- One of two fixed contacts through which a warehouse vehicle charges itself: 48 V, 30 A.
- Datum: the front face of a plastic floor, 3 mm thick, with a 6.2 mm hole for each pin. The holes are 18 mm apart.
- In front: the charger's sprung contact must first touch 12 to 16 mm ahead of the floor. It pushes along the pin with up to 100 N.
- Bare metal of the two pins must stay 5 mm apart.
- Behind: a ring terminal for M6, 1 mm thick, must be held without its clamping force passing through the plastic. A metal wall stands 21 mm behind the datum.
- Many dockings a day, in dust.
- 40,000 a year.

Copper carries the current easily: 30 A through the 18 mm² core of an M6 thread is 1.7 A/mm². The shape is a stepped round, so it is cold headed from wire and the thread is rolled, with hardly any waste. 5 µm of silver keeps the contact face from oxidising. Sulphur in the air still tarnishes silver, but that film is thin and soft, and the push of the charger's contact breaks it.

The contact end is 8 mm across and reaches 14 mm ahead of the floor, in the middle of the touch range, with a chamfered tip. Behind it a flange of 12 mm spreads the push: 100 N on 83 mm² of plastic is 1.2 MPa. Two flanges at 18 mm pitch leave 6 mm between them.

The shank is 16 mm long. It passes the 3 mm floor, a first nut of 5.2 mm that holds the pin, the terminal, and a second nut that clamps the terminal against the first. That takes 14.4 mm and leaves 5 mm of air to the metal wall.

The model, in CadQuery:

```python
"""Charge pin."""

import cadquery as cq

CHARGE_PIN = [(0, 14), (2.5, 14), (4, 12.5), (4, 2), (6, 2), (6, 0), (3, 0), (3, -15.8), (2.8, -16), (0, -16)]

result = cq.Workplane("XZ").polyline(CHARGE_PIN).close().revolve(360, (0, 0), (0, 1))
```
